- Closes the outlet under a drone's spray tank and passes the liquid on to a hose. It comes off by hand to clean the filter behind it.
- Datum: the neck's mouth. The neck is 42 mm across, with a right-handed square thread of lead 4 and depth 1.5, whose groove is 2.2 mm wide and passes +x 10 mm from the mouth; it stands 18 mm out of the tank.
- A rubber ring seals on the mouth: 38 mm outside, 27 bore, 2 thick, squeezed to 1.6. It must stay in the cap.
- The hose's elbow screws in on the axis, with a G1/4 stud 7 mm long.
- Pressure: 0.03 bar of liquid head.
- Liquid: pesticides and fertiliser.
- Made 500 times a year.

Polypropylene stands the liquids and moulds cheaply. Its shrinkage is the difficulty: the mould is cut larger to allow for it, but it can be anything from 1 to 2.5%. On 42 mm that leaves 0.6 mm in doubt, more than the 0.5 mm of play I want in the thread. So the cap is moulded with a plain bore, and the thread is cut on a lathe once it is cold. It runs out into a relief, and so leaves no feather edge.

The cap is 48.5 mm across and 18 high below its boss, with a 3 mm roof. The skirt goes 13.4 mm down the neck and stays clear of the tank. Twelve scallops, 1 mm deep at the rim, give wet fingers a hold.

A seat, 37.4 mm across and 1.2 mm deep, keeps the rubber ring in the cap. At 38 mm, the ring's own size, it wouldn't grip: the ring could drop out or stay on the neck when the cap comes off. So the seat is moulded at 37 mm and bored to 37.4 mm along with the thread, and squeezes the ring by 0.6 mm.

A boss of 20 mm makes the port 9 mm long, enough for the 7 mm stud. The plastic enters through a web in the port, and drilling the port takes the gate away.

The model, in build123d:

```python
"""Outlet cap, drawn upside down: the tank lies toward -z. The roof's underside is z = 0, and the neck's mouth is z = -1.6."""

import math
from build123d import *

EDGE = 0.5  # lead-in chamfers
FLANK_PLAY = 0.03  # between the flanks that the squeezed rubber ring loads
CAP_T = 3
CAP_LOBES = 12
DRAIN_D = 42
DRAIN_THREAD = (4, 1.5, -10)
CAP_PLAY, GROOVE_OVER, RIDGE_UNDER = 0.5, 0.2, 0.3  # on the diameters; groove and ridge against half a lead
CAP_STOCK, CAP_RELIEF = 0.4, 6  # left in the caps' moulded bores; the width of their threads' reliefs
DRAIN_CAP_D, DRAIN_CAP_H, DRAIN_BOSS, DRAIN_SCALLOP = 48.5, 18, (20, 6), (12, 1)
PORT_D = 13.16
PORT_CORE = 11.8
RING_SET = 1.6
RING_SEAT = 1.2
RING_GRIP = 0.6  # the bored seat is that much smaller than the ring, on the diameter, and keeps it in the cap
DRAIN_GASKET = (38, 27)
UP = (Align.CENTER, Align.CENTER, Align.MIN)
DOWN = (Align.CENTER, Align.CENTER, Align.MAX)


def tan(a):
    return math.tan(math.radians(a))


def rounded(points, plane=Plane.XY):
    """A face through (x, y) or (x, y, corner radius)."""
    with BuildSketch(plane) as face:
        Polygon(*[p[:2] for p in points], align=None)
        for x, y, r in [p for p in points if len(p) > 2 and p[2]]:
            fillet(face.vertices().sort_by_distance((x, y, 0))[0], r)
    return face.sketch


def turned(profile):
    """A solid of revolution about z, from (diameter, z) or (diameter, z, corner radius)."""
    with BuildPart() as solid:
        revolve(rounded([(p[0] / 2, *p[1:]) for p in profile], Plane.XZ), Axis.Z)
    return solid.part


def coil(inner, outer, lead, width, start):
    """One turn of a square thread's groove, right-handed; its middle passes +x at z = start."""
    with BuildPart() as helix:
        with BuildLine():
            Helix(lead, lead, (inner + outer) / 4, center=(0, 0, start))
        with BuildSketch(Plane.XZ):
            with Locations(((inner + outer) / 4, start)):
                Rectangle((outer - inner) / 2, width)
        sweep(is_frenet=True)
    return helix.part


def thread_groove(inner, outer, lead, width, start, turns):
    """A square thread's groove, one solid a turn."""
    turn = coil(inner, outer, lead, width, start)
    return [Pos(0, 0, k * lead) * turn for k in range(turns)]


def cap_blank(d, height, lobes, scallop):
    """A cap's outside, with finger scallops; the roof's underside will be z = 0, and the skirt lies below."""
    with BuildPart() as cap:
        add(turned([(0, CAP_T), (d - 2 * height * tan(1), CAP_T, 2), (d, CAP_T - height), (0, CAP_T - height)]))
        with Locations((0, 0, CAP_T - height)), PolarLocations((d + scallop[0]) / 2 - scallop[1], lobes, 180 / lobes):
            Cone(scallop[0] / 2, scallop[0] / 2 + height * tan(1), height, align=UP, mode=Mode.SUBTRACT)
    return cap.part


def cap_core(d, screw, height):
    """A cap's inside as moulded, with draft and with stock for its thread."""
    crest, mouth = d - 2 * screw[1] + CAP_PLAY, CAP_T - height
    return turned([(0, 0), (crest - CAP_STOCK + 2 * mouth * tan(1), 0), (crest - CAP_STOCK, mouth), (0, mouth)])


def cap_bore(d, screw, height):
    """A cap's mouth and its thread's crest, as bored."""
    bore, crest, mouth = d + CAP_PLAY, d - 2 * screw[1] + CAP_PLAY, CAP_T - height
    return [(bore, mouth), (bore, mouth + EDGE), (crest, mouth + EDGE + screw[1]), (crest, -CAP_RELIEF / 2)]


def cap_groove(screw, gasket):
    """The width of a cap's groove, and where it passes +x. The squeezed gasket lifts the ridge against the upper flank of the neck's groove."""
    lead, depth, start = screw
    return lead / 2 + RIDGE_UNDER, start + (GROOVE_OVER + RIDGE_UNDER) / 2 - FLANK_PLAY - gasket - 1.5 * lead


def threaded_cap(moulding, d, screw, height, gasket, seat):
    """The thread is cut in the cold moulding, so that no shrinkage comes into its fit; it runs out through a chamfer into a relief under the gasket's seat"""
    profile = cap_bore(d, screw, height)
    with BuildPart() as cap:
        add(moulding)
        add(turned([(0, profile[0][1]), *profile, (0, profile[-1][1])]), mode=Mode.SUBTRACT)
        with Locations((0, 0, -seat)):
            add(turned([(0, 0), (d + CAP_PLAY, 0), (d + CAP_PLAY, -CAP_RELIEF), (profile[-1][0], -CAP_RELIEF - screw[1]), (0, -CAP_RELIEF - screw[1])]), mode=Mode.SUBTRACT)
        for groove in thread_groove(profile[-1][0] - 1, d + CAP_PLAY - 0.1, screw[0], *cap_groove(screw, gasket), 3):
            add(groove, mode=Mode.SUBTRACT)
    return cap.part


DRAIN_CAP = (DRAIN_D, DRAIN_THREAD, DRAIN_CAP_H, RING_SET, RING_SEAT)


def outlet_moulding():
    with BuildPart() as cap:
        add(cap_blank(DRAIN_CAP_D, DRAIN_CAP_H, CAP_LOBES, DRAIN_SCALLOP))
        Cylinder((DRAIN_GASKET[0] - RING_GRIP - CAP_STOCK) / 2, RING_SEAT, align=DOWN, mode=Mode.SUBTRACT)
        with Locations((0, 0, -RING_SEAT)):
            add(cap_core(DRAIN_D, DRAIN_THREAD, DRAIN_CAP_H), mode=Mode.SUBTRACT)
        with Locations((0, 0, CAP_T)):
            Cone(DRAIN_BOSS[0] / 2 + DRAIN_BOSS[1] * tan(2), DRAIN_BOSS[0] / 2, DRAIN_BOSS[1], align=UP)
        Cone(PORT_CORE / 2 - 0.1, PORT_CORE / 2 - 0.3, DRAIN_BOSS[1], align=UP, mode=Mode.SUBTRACT)  # the port's core stops a wall short, and the gate lies in that web
    return cap.part


with BuildPart() as cap:
    add(threaded_cap(outlet_moulding(), *DRAIN_CAP))
    Cylinder((DRAIN_GASKET[0] - RING_GRIP) / 2, RING_SEAT, align=DOWN, mode=Mode.SUBTRACT)  # the ring's seat, bored along with the thread
    Cylinder(PORT_D / 2, CAP_T + DRAIN_BOSS[1], align=UP, mode=Mode.SUBTRACT)

result = cap.part
```
